- A sliding tower runs on two steel wear strips, each bolted to a welded deck that is not flat. This part fills the gap under a strip at one bolt, so that the strip lies level within 0.2 mm.
- Datum: the bolt's axis. M16 bolts stand every 148 mm along the strip, five to a strip.
- The strip above reaches 63 inward and 25 outward from the bolts.
- Plastic shoes, 100 long, press on the strip between 20 and 60 inward of the bolts, with up to 20 kN each.
- Slurry and water get in. The slideway is taken apart when the strip is worn.
- 400 a year; no two decks are alike.

Levelling by thickness saves machining a whole chassis. The shim is a flat piece of 304 sheet, laser-cut and left bare: paint would add its own uneven thickness, and plain steel would rust in the slurry. The middle size is 1.52 mm, and the same cutting program serves the others.

It is 146 mm long on a pitch of 148, so neighbours nearly touch and the strip is carried along almost its whole length. Its 88 mm width matches the strip. The 63 mm on the inner side matters most, as the shoe's whole track then has metal under it: 20 kN on 100 × 40 mm is 5 MPa.

A closed 17.5 mm hole keeps the shim on its bolt. The corners are rounded to 4 mm.

The model, in CadQuery:

```python
"""Bed shim."""

import cadquery as cq

SHIM = 1.52
CLEAR = {3: 3.4, 4: 4.5, 5: 5.5, 6: 6.6, 8: 9, 10: 11, 12: 13.5, 16: 17.5, 20: 22}
RAIL_X = (755, 1495)
RAIL_W = 38.1
RAIL_BOLTS = 5
RAIL_PITCH = (RAIL_X[1] - RAIL_X[0]) / RAIL_BOLTS
WEAR_STRIP_W = 88


def slideway_strip(xs, width, t, bolts, radius):
    """A layer of a slideway, about its middle plane and its line of bolts; it reaches toward -Y."""
    edge = RAIL_W / 2 + 6
    return (
        cq.Workplane("XY")
        .center((xs[0] + xs[1]) / 2, edge - width / 2)
        .rect(xs[1] - xs[0], width)
        .extrude(t / 2, both=True)
        .edges("|Z")
        .fillet(radius)
        .faces(">Z")
        .workplane(origin=(0, 0, 0))
        .pushPoints([(x, 0) for x in bolts])
        .hole(CLEAR[16])
    )


def make_bed_shim():
    """One lies under the wear strip at each bolt. They are picked by thickness to level the welded deck's waves to 0.2; drawn in mid range"""
    return slideway_strip((1 - RAIL_PITCH / 2, RAIL_PITCH / 2 - 1), WEAR_STRIP_W, SHIM, [0], 4)


result = make_bed_shim()
```
